- Skirt round the nose and sides of a robotic mower's front cover. It meets posts and legs first and screens the blades.
- Datum: rear axle, middle of the mower, ground.
- Cover: stands on this part with a flat rim. The rim is 182 mm high from the nose back to 690 mm ahead of the axle, then rises 80 mm per metre to the rear ends, 166 mm ahead. In plan it reaches about 880 mm ahead at the nose and 463 mm to each side.
- Inside: blade guards reach 444 mm from the middle, about 425 mm ahead, and tilt; the drive tyres reach 415 mm.
- Front casters, 70 mm radius, touch the ground 682 mm ahead. The mower drives onto 40 % ramps.
- Contact pushes with 300 N by the end of the cover's travel, and harder if the mower still moves then.
- Sun, stones, scuffing.
- 400 a year.

One piece round the nose has no joints to catch on a post. At almost a metre wide and 400 a year it is formed from ASA sheet, which stands sun; 3.5 mm sheet leaves a 2.5 mm wall. The grain hides scuffs.

The skirt bulges to about 490 mm a side past the blade guards, which leaves over 40 mm for their tilt. Its lower edge is 74 mm above ground there. At the nose that is too low: on a 40 % ramp the ground rises about 79 mm under it before the casters climb. So the edge sweeps up to 106 mm.

Above the skirt a narrow ledge and an upper band stiffen the wall. The top turns inward and carries the cover's rim, which is glued on. The opening is routed 17 mm inside the band. The rounded edge takes 13 mm of that, so only some 4 mm is truly flat, and the bond needs a peel test.

At the two foremost corners of the nose, some 210 mm from the middle, the cover's wall rises only 5 mm inside the band, over the rounded edge. That leaves a gap of about 4 mm for some 100 mm, with no bond. The cover's designer is asked to set the wall 11 mm further in at these corners, to 16 mm inside the band, so that its rim comes down at the flat. Moving the band out instead would use up the ledge. So the band and its flat stay as they are, and neither part is made until the cover has the change.

The part in build123d (millimetres):

```python
"""Bumper."""

import math
from functools import cache
from build123d import *

SUB = Mode.SUBTRACT
SIDES = (-1, 1)  # left, right
SKIN, COVER_R, EDGE_R = 2.5, 7, 12
SEAM_Z, SEAM_KNEE_X, SEAM_SLOPE = 182, -690, 0.08  # the front cover stands on the bumper along this line
SEAM_X = -166
BUMPER_PLAN = [(-858, 148, 30), (-897, 210, 30), (-884, 318, 150), (-832, 412, 150), (-742, 474, 60), (-690, 480, 200), (-482, 482, 25), (-462, 490, 25), (-238, 490, 18), (-214, 462, 18), (-102, 460, 20)]
BAND_PLAN = [(-846, 149, 34), (-885, 213, 30), (-872, 314, 140), (-821, 404, 140), (-737, 461, 60), (-690, 466, 200), (-482, 465, 200), (-462, 466, 200), (-254, 465, 26), (-224, 436, 18), (-126, 434, 26)]
BAND_H = 28
LEDGE_H = 6
BUMPER_LOW = 74
BUMPER_EDGE = [(-910, 106, 0), (-588, 106, 420), (-470, BUMPER_LOW, 420), (SEAM_X, BUMPER_LOW, 0)]  # its lower edge (x, z, radius)
BUMPER_LIP, BUMPER_OPENING, GLUE_LINE, ISLAND_X = 24, 17, 0.15, -480  # its top, formed and as trimmed
PAD_Y, PAD_W, PAD_Z, PAD_H, PAD_LEAN = 66, 62, 136, 3, 2  # two raised pads on the bumper's nose
BEAD_X, BEAD_Y = -186, 457  # the ledge turns up round a bead at each rear end


def corners(points, inset=0):
    """Start, middle and end of the arc at each corner (x, y, radius) of a polygon, moved inward by inset."""
    spots = [Vector(*p[:2]) for p in points]
    hand = math.copysign(1, sum(a.cross(b).Z for a, b in zip(spots, spots[1:] + spots[:1])))
    arcs = []
    for k, spot in enumerate(spots):
        come, go = (spot - spots[k - 1]).normalized(), (spots[(k + 1) % len(spots)] - spot).normalized()
        turn = math.atan2(come.cross(go).Z, come.dot(go))
        inward = Vector(0, 0, hand).cross(come + go).normalized()
        spot = spot + inward * (inset / math.cos(turn / 2))
        radius = max(points[k][2] - inset * math.copysign(1, hand * turn), 0.5) if len(points[k]) > 2 and points[k][2] else 0
        back = radius * abs(math.tan(turn / 2))
        arcs.append((spot - come * back, spot + (go - come).normalized() * (radius / math.cos(turn / 2) - radius), spot + go * back))
    return arcs


def outline(points, inset=0, height=0):
    """A closed wire round a polygon with rounded corners; height is a number or a function of x."""
    arcs = [[Vector(p.X, p.Y, height(p.X) if callable(height) else height) for p in arc] for arc in corners(points, inset)]
    edges = []
    for arc, after in zip(arcs, arcs[1:] + arcs[:1]):
        if (arc[0] - arc[2]).length > 1e-6:
            edges.append(Edge.make_three_point_arc(*arc))
        edges.append(Edge.make_line(arc[2], after[0]))
    return Wire(edges)


def both(half):
    """A half outline and its mirror image about y = 0."""
    return [*half, *((p[0], -p[1], *p[2:]) for p in reversed(half))]


def box_plan(x0, x1, half, radius):
    return both([(x0, half, radius), (x1, half, radius)])


def stack(points, *levels):
    """A drafted body: one outline at several levels (inset, z)."""
    return Solid.make_loft([outline(points, inset, z) for inset, z in levels], ruled=True)


def prism(points, z0, z1, inset=0):
    return Solid.extrude(Face(outline(points, inset, z0)), (0, 0, z1 - z0))


def across(points, half, inset=0):
    """A side view (x, z), drawn out along y to both sides."""
    return Solid.extrude(Plane.XZ.offset(-half) * Face(outline(points, inset)), (0, -2 * half, 0))


def seam_z(x):
    return SEAM_Z + SEAM_SLOPE * max(x - SEAM_KNEE_X, 0)


def rounded(shape, radius, end):
    """The shape with its lowest (0) or highest (-1) edges rounded."""
    return shape.fillet(radius, shape.edges().group_by(Axis.Z)[end])


def bumper_section(skirt, band, inward, wall):
    """Control points from the skirt's foot over the ledge and the band to the top, and on up to a level island in the waste."""
    ledge, top, way = seam_z(band.X) - BAND_H, seam_z(band.X) - GLUE_LINE, inward.normalized()
    a, b, c, d = (spot + inward * inset + Vector(0, 0, z) for spot, inset, z in ((skirt, -2, BUMPER_LOW - 14), (skirt, 1, ledge - LEDGE_H), (band, -3, ledge), (band, 0, top)))
    e = d + inward * BUMPER_LIP
    e.Z = seam_z(e.X) - GLUE_LINE
    toward = lambda p, q, far=COVER_R + 1: p + (q - p) * (far / math.hypot((q - p).dot(way) / inward.length, q.Z - p.Z))
    points = [a, toward(b, a), b, (b + c) / 2, c, toward(c, d), toward(d, c, EDGE_R + 1), d, toward(d, e, EDGE_R + 1), e]
    runs = [Vector((q - p).dot(way) / inward.length, q.Z - p.Z).normalized() for p, q in zip(points, points[1:])]
    mitres = [(p + q) / (1 + p.dot(q)) for p, q in zip(runs[:1] + runs, runs + runs[-1:])]
    points = [p + (inward * m.Y - Vector(0, 0, m.X)) * wall for p, m in zip(points, mitres)]
    points[0].Z = a.Z
    return [*points, *(Vector(ISLAND_X + (band.X - ISLAND_X) * k, band.Y * k, z - wall) for k, z in ((0.85, e.Z), (0.7, seam_z(SEAM_X))))]


@cache
def bumper_form(wall):
    """A skirt, a narrow ledge and an upper band; with a wall, the tool."""
    def controls(plan, inset=0):
        return [p for (start, _, end), (_, spot, _) in zip(corners(both(plan), inset), corners([p[:2] for p in both(plan)], inset)) for p in (start, spot, end)]

    sections = [bumper_section(skirt, band, inner - band, wall) for skirt, band, inner in zip(controls(BUMPER_PLAN), controls(BAND_PLAN), controls(BAND_PLAN, 1))]
    count = len(sections)
    along = [*((i, i + 1, i + 2) for i in range(0, count, 3)), *((i, (i + 1) % count) for i in range(2, count, 3))]
    faces = [Face(Wire(Edge.make_bezier(*(sections[i][end] for i in strip)) for strip in along)) for end in (0, -1)]
    faces += [Face.make_bezier_surface([[sections[i][j] for j in rise] for i in strip]) for strip in along for rise in ((0, 1), (1, 2, 3), (3, 4, 5), (5, 6), (6, 7, 8), (8, 9), (9, 10), (10, 11))]
    with BuildPart() as part:
        add(Solid(Shell(faces)).fix())
        with Locations(*(Pos(BUMPER_PLAN[0][0] - 2, side * PAD_Y, BUMPER_LOW - 14) * Rot(0, PAD_LEAN - 90, 0) for side in SIDES)):
            add(stack(box_plan(-12, PAD_Z - BUMPER_LOW + 14, PAD_W / 2 + 3, 12), (0.15 * wall - 3, -1 - wall), (0.15 * wall + 3 * PAD_H, PAD_H - wall)))
        top = seam_z(SEAM_X) - 3
        add(rounded(stack(box_plan(BEAD_X, BEAD_X + 70, BEAD_Y, 16), (wall - 1, top - BAND_H - LEDGE_H), (wall + 7, top - wall)), COVER_R - wall, -1))
    return part.part


def bumper_side():
    return [*BUMPER_EDGE, (SEAM_X, 260), (BUMPER_EDGE[0][0], 260)]


with BuildPart() as part:
    add(bumper_form(0))
    add(across(bumper_side(), 520), mode=Mode.INTERSECT)
    add(bumper_form(SKIN), mode=SUB)
    add(prism(both(BAND_PLAN), 160, 260, BUMPER_OPENING), mode=SUB)

result = part.part
```
